Please design a smooth, rounded push button for a pocket fidget toy, one that the thumb finds first. Its top should stand at least 10 mm above the datum, which is the resting slider's top face on the button's axis, z up.

The slider carries an acetal cross: 3.6 mm high, 4.0 mm span, arms 1.2 and 1.0 mm. It travels 4 mm down through a window of 7.1 x 5.9 mm. Around the window the fixed switch top measures 10.6 mm square at z = 0, widening to 14 mm at z = -5.6.

A 19 mm square well with R5.2 corners guards the button up to z = 2.6. At z = -4.2 it has a shelf outside a 16.2 mm square.

Yearly need: 400. Expect pocket lint, 40 °C, thumbs pushing 50 N even at the edge, and a 67 N pull test.

A spherical crown of 12 mm radius, centred on the datum, puts the top at 12 mm. Fully pressed, it is still 5.4 mm above the rim. The sides taper in from an 18.2 mm skirt to 15.6 mm, then rise straight to meet the sphere, and a 0.3 mm radius softens that edge.

It is a PLA print, crown up. The layers leave fine rings on the dome, which do no harm to the feel. Underneath, the skirt and a 5.5 mm square boss stand on the bed. The hollow between them is only 4.4 mm high, enough to clear the switch by 0.4 mm at the bottom of the stroke.

A centred push goes down the boss into the slider, at 50 N / 18 mm² = 2.8 MPa. At the bottom of the stroke, a push at the edge tips the skirt onto the shelf, 0.2 mm further down. For the 67 N pull, the cross is primed and glued into its socket, and a pull test has to confirm the bond.

The part in FreeCAD (millimetres):

```python
"""High dome cap."""

import math

import FreeCAD as App
import Part
from FreeCAD import Vector

WELL = 19
WELL_R = 5.2
WALL = 1.2
CAP = 18.2
CAP_R = WELL_R - (WELL - CAP) / 2
CAP_ROUND = 0.3
CAP_H = 5.6
SKIRT_H = 2.4
HOLLOW_H = 4.4
HOLLOW_TAPER = 22  # follows the switch's top, and keeps the roof's bridge short
BOSS = 5.5  # square, for more wall at the tips of the cross; it enters the switch's window either way round
BOSS_R = 1
SOCKET_SPAN = 4.1  # MX keycap socket
SOCKET_ARM = 1.17  # MX keycap socket
SOCKET_LEAD = 0.2
CROWN_R = 12
DOME_TAPER = 22
HIGH_DOME_H = 12


def rounded_square(size, radius, z=0):
    c = size / 2 - radius
    centres = [(c, c), (-c, c), (-c, -c), (c, -c)]
    arcs = [
        Part.makeCircle(radius, Vector(x, y, z), Vector(0, 0, 1), 90 * i, 90 * (i + 1))
        for i, (x, y) in enumerate(centres)
    ]
    edges = []
    for i, arc in enumerate(arcs):
        edges.append(Part.makeLine(arcs[i - 1].Vertexes[-1].Point, arc.Vertexes[0].Point))
        edges.append(arc)
    return Part.Wire(edges)


def tapered_block(size, radius, z, height, taper):
    inset = height * math.tan(math.radians(taper))
    bottom = rounded_square(size, radius, z)
    top = rounded_square(size - 2 * inset, radius - inset, z + height)
    return Part.makeLoft([bottom, top], True, True)


def centred_box(length, width, height):
    return Part.makeBox(length, width, height, Vector(-length / 2, -width / 2, 0))


def cap_blank(taper):
    """The button below its crown: a straight skirt, tapered sides, a hollow that clears the switch, and the cross socket."""
    skirt = Part.Face(rounded_square(CAP, CAP_R)).extrude(Vector(0, 0, SKIRT_H))
    sides = tapered_block(CAP, CAP_R, SKIRT_H, CAP_H - SKIRT_H, taper)
    hollow = tapered_block(CAP - 2 * WALL, CAP_R - WALL, 0, HOLLOW_H, HOLLOW_TAPER)

    # the socket grips the stem's thick arm from end to end; the gaps at the thin arm and the tips take the glue
    socket = (
        centred_box(SOCKET_SPAN, SOCKET_ARM, HOLLOW_H)
        .fuse(centred_box(SOCKET_ARM, SOCKET_SPAN, HOLLOW_H))
        .removeSplitter()
    )
    boss = Part.Face(rounded_square(BOSS, BOSS_R)).extrude(Vector(0, 0, HOLLOW_H)).cut(socket)
    boss_end = min(boss.Faces, key=lambda f: f.CenterOfMass.z)
    socket_rim = min(boss_end.Wires, key=lambda w: w.BoundBox.DiagonalLength)
    boss = boss.makeChamfer(SOCKET_LEAD, socket_rim.Edges)

    return skirt.fuse(sides).cut(hollow).fuse(boss).removeSplitter()


height = HIGH_DOME_H

cap = cap_blank(DOME_TAPER)
crown = (
    Part.makeSphere(CROWN_R)
    .rotated(Vector(0, 0, 0), Vector(0, 1, 0), 90)
    .translated(Vector(0, 0, height - CROWN_R))
)
cap_top = max(cap.Faces, key=lambda f: f.CenterOfMass.z)
dome = cap_top.extrude(Vector(0, 0, CROWN_R)).common(crown)

result = cap.fuse(dome).removeSplitter()
crown_edges = [e for f in result.Faces if isinstance(f.Surface, Part.Sphere) for e in f.Edges]
result = result.makeFillet(CAP_ROUND, crown_edges)
Part.show(result)
```
